- Last pinion in the drive that rolls a welding robot's torch, inside the wrist. 200 a year.
- Datum: outer face of the shaft's bearing, z = 0, counting toward the shaft's end at z = 16.5.
- Shaft 8 mm, with a 2 x 2 key, 8 long. The pinion is set with retaining compound.
- Bearing: inner ring 12.5 across; the outer ring must not be touched.
- A circlip, 21.6 inside, lies from z = 0 to 1.2 and is fitted first.
- Mating gear: module 1, 45 teeth, 20°, from z = 7.5 to 16.5, axis 34 mm away.
- Housing: 28 bore, with a wall at z = 18.5.
- About 1 N m at peak, 5900 rpm, in grease.

Two axes 34 mm apart at module 1 share 68 teeth; the mating gear has 45, so the pinion has 23. It is 25 mm over the tips and clears the 28 mm bore by 1.5 mm. At 1 N m the teeth carry 1 / 0.0115 = 87 N over a 9 mm face, about 30 MPa, little for 42CrMo4.

The teeth start 7.5 mm from the bearing, so a hub fills the gap. It is 12.4 mm across: enough to seat on the inner ring, clear of the outer one, and small enough to pass the circlip. With the 1 mm keyway, 1.2 mm of wall is left over the key.

The blank is turned and bored in one clamping, so that the teeth run true at 5900 rpm, then hobbed and slotted. The pinion ends level with the shaft, 16.5 mm long. Each tooth is thinned by 0.03 mm for play.

The model, in build123d:

```python
"""J6 pinion. The bearing's outer face, z = 0 in the brief, lies at z = 36.5 here; z counts the same way."""

import math
from build123d import *

ALONG_Z = Plane.XY


def polar(radius, angle):
    return radius * math.cos(math.radians(angle)), radius * math.sin(math.radians(angle))


LEAD_IN = 0.5  # chamfer of every seat and spigot
TOOTH_PLAY = 0.03  # off each gear's tooth, so 0.06 in the mesh
KEYWAY = {2: (1.2, 1), 4: (2.5, 1.8), 5: (3, 2.3), 6: (3.5, 2.8)}  # DIN 6885, by width: depth in the shaft and in the hub
BEARING_608 = (8, 22, 7)
MITRE_SEAL = (12, 22, 4)
J6_MODULE = 1
J6_PINION_TEETH = 23
SHAFT_BEARINGS = 22.5
SHAFT_TO = 53
SHAFT_COLLAR_D = MITRE_SEAL[0]
SHAFT_SHOULDER = SHAFT_BEARINGS + 2 * BEARING_608[2]
J6_GEAR_FROM = 44


def turned(profile, on=ALONG_Z, mode=Mode.ADD):
    """Revolves (radius, level) points about the axis of a plane."""
    with BuildSketch(Plane(on.origin, on.x_dir, -on.y_dir)) as half:
        Polygon(*profile, align=None)
    revolve(half.sketch, Axis(on.origin, on.z_dir), mode=mode)


def block(xs, ys, zs, mode=Mode.ADD):
    with Locations((sum(xs) / 2, sum(ys) / 2, sum(zs) / 2)):
        Box(*(abs(b - a) for a, b in (xs, ys, zs)), mode=mode)


def prism(sketch, start, end, on=ALONG_Z, taper=0, mode=Mode.ADD):
    """Extrudes a sketch from one level to another; it narrows by the taper on the way."""
    for face in sketch.faces():
        face = on.location * Pos(0, 0, start) * face
        face = face if face.normal_at().dot(on.z_dir) * (end - start) > 0 else -face
        extrude(face, abs(end - start), taper=taper, mode=mode)


def keyway(bore, key, start, end):
    block((0, bore / 2 + KEYWAY[key][1]), (-key / 2, key / 2), (start, end), Mode.SUBTRACT)


def spur_outline(module, teeth):
    """Involute teeth of 20 degrees, one of them on +x."""
    pitch = module * teeth / 2
    base, root, tip = pitch * math.cos(math.radians(20)), pitch - 1.25 * module, pitch + module
    involute = lambda r: math.degrees(math.tan(math.acos(base / r)) - math.acos(base / r))
    half = lambda r: 90 / teeth - math.degrees(TOOTH_PLAY / (2 * pitch)) + involute(pitch) - involute(max(r, base))
    flank = [max(base, root), pitch, tip]
    with BuildSketch() as outline:
        with BuildLine():
            for k in range(teeth):
                middle, after = 360 * k / teeth, 360 * (k + 1) / teeth
                for side in (-1, 1):
                    ThreePointArc(*[polar(r, middle + side * half(r)) for r in flank])
                    if root < base:
                        Line(*[polar(r, middle + side * half(base)) for r in (root, base)])
                Line(polar(tip, middle - half(tip)), polar(tip, middle + half(tip)))
                Line(polar(root, middle + half(root)), polar(root, after - half(root)))
        make_face()
    return outline.sketch


def bore_profile(d, start, end):
    """A bore with a lead-in at both ends."""
    lead = math.copysign(LEAD_IN, end - start)
    return [(d / 2 + LEAD_IN, start), (d / 2, start + lead), (d / 2, end - lead), (d / 2 + LEAD_IN, end)]


def toothed(module, teeth, start, end):
    """Cuts the teeth into a turned blank."""
    with BuildSketch() as gaps:
        Circle(module * (teeth / 2 + 2))
        add(spur_outline(module, teeth), mode=Mode.SUBTRACT)
    prism(gaps.sketch, start, end, mode=Mode.SUBTRACT)


def j6_pinion_profile():
    tip, hub = J6_MODULE * (J6_PINION_TEETH / 2 + 1), SHAFT_COLLAR_D / 2 + 0.2
    return [(hub, SHAFT_SHOULDER), (hub, J6_GEAR_FROM), (tip, J6_GEAR_FROM), (tip, SHAFT_TO)]


with BuildPart() as pinion:
    turned(j6_pinion_profile() + bore_profile(BEARING_608[0], SHAFT_TO, SHAFT_SHOULDER))
    keyway(BEARING_608[0], 2, SHAFT_SHOULDER, SHAFT_TO)
    toothed(J6_MODULE, J6_PINION_TEETH, J6_GEAR_FROM, SHAFT_TO)

result = pinion.part
```
